This piece closes the top of a spray valve and holds its spring. Heights are from the valve body's flat top, on the valve's axis.

- A steel washer, 10 x 1 mm, lies on the datum and must be held down.
- The spring is 7.6 mm outside and 5.8 mm inside. It stands on the stem's collar at 2.6 mm and is 11.2 mm long when shut. It pushes with 14 N, or 21 N after 2.23 mm of lift.
- The stem's head, 5.6 mm across, must pass through at assembly.
- The lever's fork rests at 15.7 mm. If the lever is pulled up, it should stop here.
- Posts for 2.9 mm screws stand 11 mm either side.
- The hood has a 13.1 mm sealing bore from 5.5 to 7.7 mm, then an 11.4 mm hole. A 10 x 1.5 mm O-ring must keep splashes out there.

Detergent may splash it. 200,000 a year.

The spring pushes on this piece all its life, so I choose acetal, which is stiff and creeps little. It is injection moulded and parted under its flange.

It is a tower on a 2 mm flange, with two 3.2 mm holes for the screws. A recess 10.2 mm across and 1 mm deep takes the washer, which the piece clamps against the valve body.

The spring's bore tapers from 8.4 to 8.0 mm, and its roof is at 13.8 mm, which is 2.6 + 11.2. The roof is about 1.5 mm thick. Its 5.8 mm hole passes the stem's head and leaves the spring's whole end supported.

Outside, a shoulder at 5.4 mm carries the O-ring. The tower is 10.8 mm across there, so the gap to the hood is about 1.15 mm and the 1.5 mm cord is squeezed by a little over a fifth. The top ends at 15.3 mm, 0.4 mm under the fork, so it never holds the valve open but stops a lifted lever.

The model, in CadQuery:

```python
"""Spring retainer. Screwed down on the valve body, it holds the spring and clamps the gland's washer"""

import math
import cadquery as cq

DRAFT = 1
GLAND_L = 2.2
CLEAR = {2.2: 2.4, 2.9: 3.2}
POST_Y = 11
TOWER_Z = 33.3
GLAND_WASHER = (10, 5.3, 1)
VALVE_SPRING = dict(wire=0.9, outer=7.6, active_coils=6, free_length=15.6, fitted_length=11.2)  # 14 N shut, against 6 N from 3 bar under the stem
COLLAR_T = 1.2
FLANGE_T = 2
STEM_HEAD_R = 2.8
COLLAR_GAP = 0.4  # the shut stem's collar stands clear of the gland's washer, so that the seat carries the spring
FORK_Z = 49
FORK_PLAY = 0.42
POCKET_Z = 43
SPLASH_Z, SPLASH_D = POCKET_Z - 2 - GLAND_L, 13.1  # gland that seals the lever's pocket round the retainer


def tan(degrees):
    return math.tan(math.radians(degrees))


def peg(d, z0, z1, draft=DRAFT):
    """A boss or hole, d across at z0, that narrows toward z1."""
    return (
        cq.Workplane("XZ")
        .polyline([(0, z0), (d / 2, z0), (d / 2 - abs(z1 - z0) * tan(draft), z1), (0, z1)])
        .close()
        .revolve(360, (0, 0), (0, 1))
    )


SPRING_Z = TOWER_Z + GLAND_WASHER[2] + COLLAR_GAP + COLLAR_T

roof = SPRING_Z - TOWER_Z + VALVE_SPRING["fitted_length"]
flange = cq.Sketch().rect(7, 2 * POST_Y + 7).vertices().fillet(3.4)

retainer = (
    cq.Workplane("XY")
    .placeSketch(flange)
    .extrude(FLANGE_T, taper=DRAFT)
    .union(peg(SPLASH_D, 0, SPLASH_Z - TOWER_Z - 0.1))
    .union(peg(11, 0, FORK_Z - TOWER_Z - FORK_PLAY, 0.8))
    .cut(peg(8.4, 0, roof, 0.8))
    .copyWorkplane(cq.Workplane("XY"))
    .circle(GLAND_WASHER[0] / 2 + 0.1)
    .cutBlind(GLAND_WASHER[2])
    .copyWorkplane(cq.Workplane("XY", origin=(0, 0, roof)))
    .circle(STEM_HEAD_R + 0.1)
    .cutBlind(FORK_Z - roof)
    .copyWorkplane(cq.Workplane("XY"))
    .pushPoints([(0, POST_Y), (0, -POST_Y)])
    .circle(CLEAR[2.9] / 2)
    .cutBlind(FLANGE_T)
)

result = retainer
```
